Design the foot member of a welded cabinet frame on a mobile robot. One lies along each side; 120 a year.

Lengthwise datum: the cabinet's mid-length, rear positive. Crosswise: its centreline.
- Three 40 mm square steel tubes stand on the member, centred 230 mm out, at -415, 251.5 and 415 mm. They are welded to it.
- Beneath is an 8 mm aluminium plate with M8 threads 230 mm out, at -365, -100, 130 and 333 mm.
- An electrical tray ends 200 mm out.
- The door's lower flange, 1 to 2.5 mm above the plate, shuts against the member 250 mm out.

The frame carries the robot's arm. In a hard stop it can press or pull on one member with 1 kN. The frame must unbolt as a whole.

Flat bar, 40 x 8 mm, does it. The width matches the tubes, so they can be welded all round their outer faces, and puts the outer edge exactly 250 mm out, where the door shuts. The inner edge stays 10 mm clear of the tray.

The bar is 870 mm long and ends flush with the outer tubes. Four 9 mm holes take the M8 bolts. They lie in the open stretches between the tubes, so a key reaches every head and the frame lifts off whole. Even if one bolt took the whole 1 kN, that is little for an M8 thread in 8 mm of aluminium.

Bright S235 bar is straight and true to width as bought. It only needs sawing and drilling in a jig; it is coated once the frame is welded.

The part in CadQuery (millimetres):

```python
"""Sole bar. x = 0 is the bar's own middle, 230 mm out from the cabinet's centreline; y = 0 is the cabinet's mid-length, rear positive; z = 0 is the ground, with the plate's top at 295."""

import cadquery as cq

CLEAR = {2.5: 2.9, 3: 3.4, 4: 4.5, 5: 5.5, 6: 6.6, 8: 9, 10: 11}
TOP_PLATE_Z = 287
TOP_PLATE_T = 8
FRAME_Y = 435
TUBE = 40
SOLE_T = 8
SOLE_BOLTS = (-365, -100, 130, 333)
FRAME_Z = TOP_PLATE_Z + TOP_PLATE_T

result = (
    cq.Workplane("XY", origin=(0, 0, FRAME_Z))
    .rect(TUBE, 2 * FRAME_Y)
    .extrude(SOLE_T)
    .pushPoints([(0, y) for y in SOLE_BOLTS])
    .circle(CLEAR[8] / 2)
    .cutThruAll()
)
```
